Before a tool holder is bolted tight on its turret, the setter turns it slightly about its round pilot until the tool is square to the lathe. This part makes that adjustment possible and passes coolant to a fitting. Datum: the holder's end face z = 0, z outward; y = 0 at the turret's mounting face, y up; x = 0 on the pilot's axis. Sizes in mm.

- Holder's end face: 94 wide, from y = 0 down to y = -25, with M8 threads 10.5 deep at (-28,-12) and (22,-12). Below y = -25 the holder's head juts out 19, so the part must end above it.
- Turret's side face: above y = 0, at z = -0.5, free up to y = 15.
- Adjustment: 0.5° each way, by hand key.
- Coolant, 20 bar, leaves the holder by a 4 mm hole at (-8,-13). A hollow bolt, M10 × 1, screws 7 deep into this part in line with it.
- Flood coolant and chips; 200 a year.

Two M8 set screws, pushing on the turret's side face at x = ±28 and y = 5, turn the holder either way. At that distance 0.5° is only 0.24 mm, so 8 mm long screws are enough.

The bar is milled from C45 flat, 78 × 35 × 11 mm, tumbled and nickel plated. Its lower part seats on the holder. From y = -2 upward the back is cut 1.5 mm deep to clear the turret, except for two small pads at the top corners. At 0.5° a pad moves 0.34 mm, less than the 0.5 mm gap.

Two low-head M8 screws hold it, sunk 5.5 mm. The hollow bolt's M10 × 1 hole goes right through. On the back a 14 mm recess, 1.15 mm deep, squeezes a 1.5 mm O-ring round the coolant hole. The 11 mm thickness leaves more than the 7 mm of thread that the bolt uses.

The model, in build123d:

```python
"""Alignment bar. z = 0 is the seat on the holder's end face, y runs up the holder."""

from build123d import *

GALLERY_Z = -13
NEAR_BANJO_X = -8
BANJO_THREAD = 10
BAR_L, BAR_T, BAR_TOP, BAR_BOTTOM = 78, 11, 11, -24
PAD_W, PAD_H, BAR_RELIEF, BAR_SEAT_TOP = 6, 8, 1.5, -2
ADJUSTERS = [(-28, 5), (28, 5)]
ADJUSTER_D = 8
BAR_SCREWS = [(-28, -12), (22, -12)]
BAR_CLEAR = 9
BAR_CBORE = 14
BAR_SINK = 5.5
BAR_ORING, BAR_ORING_DEEP = (11, 1.5), 1.15


def facing(x, y, z, way):
    """A place at (x, y, z) whose z axis points along `way`."""
    return Plane((x, y, z), x_dir=(0, 0, 1) if way[0] else (1, 0, 0), z_dir=way).location


STANDING = (Align.CENTER, Align.CENTER, Align.MIN)

with BuildPart() as bar:
    with Locations((0, (BAR_TOP + BAR_BOTTOM) / 2)):
        Box(BAR_L, BAR_TOP - BAR_BOTTOM, BAR_T, align=STANDING)
    chamfer(bar.edges().group_by(Axis.Z)[-1], 1)
    with BuildSketch():  # relieved but for the two pads
        with Locations((0, BAR_SEAT_TOP)):
            Rectangle(BAR_L, BAR_TOP - BAR_SEAT_TOP, align=(Align.CENTER, Align.MIN))
        with Locations(*[(s * (BAR_L - PAD_W) / 2, BAR_TOP - PAD_H / 2) for s in (-1, 1)]):
            Rectangle(PAD_W, PAD_H, mode=Mode.SUBTRACT)
    extrude(amount=BAR_RELIEF, mode=Mode.SUBTRACT)
    with Locations(*ADJUSTERS):
        Hole(ADJUSTER_D / 2)
    with Locations(*[(x, y, BAR_T) for x, y in BAR_SCREWS]):
        CounterBoreHole(BAR_CLEAR / 2, BAR_CBORE / 2, BAR_SINK)
    with Locations(facing(NEAR_BANJO_X, GALLERY_Z, 0, (0, 0, -1))):
        CounterBoreHole(BANJO_THREAD / 2, BAR_ORING[0] / 2 + BAR_ORING[1], BAR_ORING_DEEP)

result = bar.part
```
